- A cross rail in the end frames of a cargo robot; each of the two frames has two, and one design should serve all four.
- It spans 770 mm between upright tubes 30 mm square, flush with them. Places below are from its middle.
- At the rear a control cabinet hangs on the lower rail by M6 button-head screws at -248 and 248. They are put in from the cargo side and must not stand out there.
- Attachments: M6 through-bolts at -40 and 40, and small screws at -51 and 51 from the rear.
- In front, sensor leads enter the lower rail from below at -30 and leave upward at 32, through grommets for 14 mm holes.
- Load: sliding cargo, 710 N level at mid-span.
- Outdoors. 800 a year.

One drilled tube for all four places saves sorting in the welding jig, even if some holes stay unused. It is S235 box tube, 30 x 30 x 1.5 mm, sawn square to 770 mm.

The cabinet's screws get a 7 mm hole in the rear wall and a 12 mm hole opposite, in the cargo-side wall. Head and key pass through the large hole, and the head bears inside on the rear wall. Nothing then stands in the cargo space, and tightening can't crush the tube. The 7 mm holes leave room for the welded frame's errors.

The stress is highest at the attachment holes at 40 mm, which go through both walls. There the cargo gives 355 x 345 = 122 N m and about 100 MPa, against 235 MPa yield. The cabinet's holes take out more, 7 + 12 = 19 mm of wall against 14 mm, but at 248 mm the cargo gives only 355 x 137 = 49 N m. The leads' 14 mm holes are in the upper and lower walls, near the neutral axis for this load. The small screws have 3.4 mm pilot holes.

CAD program (build123d, mm):

```python
"""End rail."""

import math
from build123d import *

WIDE_M6 = 7
TUBE = 30
THIN_WALL = 1.5
BED_X = 415
CROSS_L = 2 * (BED_X - TUBE)
FRAME_HOLE_X = 248
RAIL_HOLE_X = 40
RAIL_PILOT_X = 51
PILOT = 3.4
LEAD_HOLE = (32, 14)
LEAD_INLET_X = -30
KEY_HOLE = 12


def tan(angle):
    return math.tan(math.radians(angle))


X, Y, Z = Vector(1, 0, 0), Vector(0, 1, 0), Vector(0, 0, 1)


def mounting_holes(x):
    """A pair for the cabinet, whose screws bear inside the rear wall, and a plain pair at x."""
    return [hole for s in (-1, 1) for hole in ((s * FRAME_HOLE_X, -Y, WIDE_M6), (s * FRAME_HOLE_X, Y, KEY_HOLE), (s * x, -Y, WIDE_M6), (s * x, Y, WIDE_M6))]


length = CROSS_L
size = (TUBE, TUBE)
wall = THIN_WALL
mitres = (0, 0)
holes = mounting_holes(RAIL_HOLE_X) + [(s * RAIL_PILOT_X, -Y, PILOT) for s in (-1, 1)] + [(LEAD_HOLE[0], Z, LEAD_HOLE[1]), (LEAD_INLET_X, -Z, LEAD_HOLE[1])]
corner = 1.5

with BuildPart() as part:
    with BuildSketch(Plane.YZ):
        RectangleRounded(*size, corner * wall)
        RectangleRounded(size[0] - 2 * wall, size[1] - 2 * wall, (corner - 1) * wall, mode=Mode.SUBTRACT)
    extrude(amount=length / 2 + size[1], both=True)
    for end, mitre in zip((-1, 1), mitres):
        split(bisect_by=Plane((end * length / 2, 0, 0), z_dir=(-end, 0, tan(mitre))))
    for x, normal, d, *off in holes:
        with BuildSketch(Plane(X * x + (Y if normal.Z else Z) * sum(off), z_dir=normal)):
            Circle(d / 2)
        extrude(amount=max(size), mode=Mode.SUBTRACT)

result = part.part
```
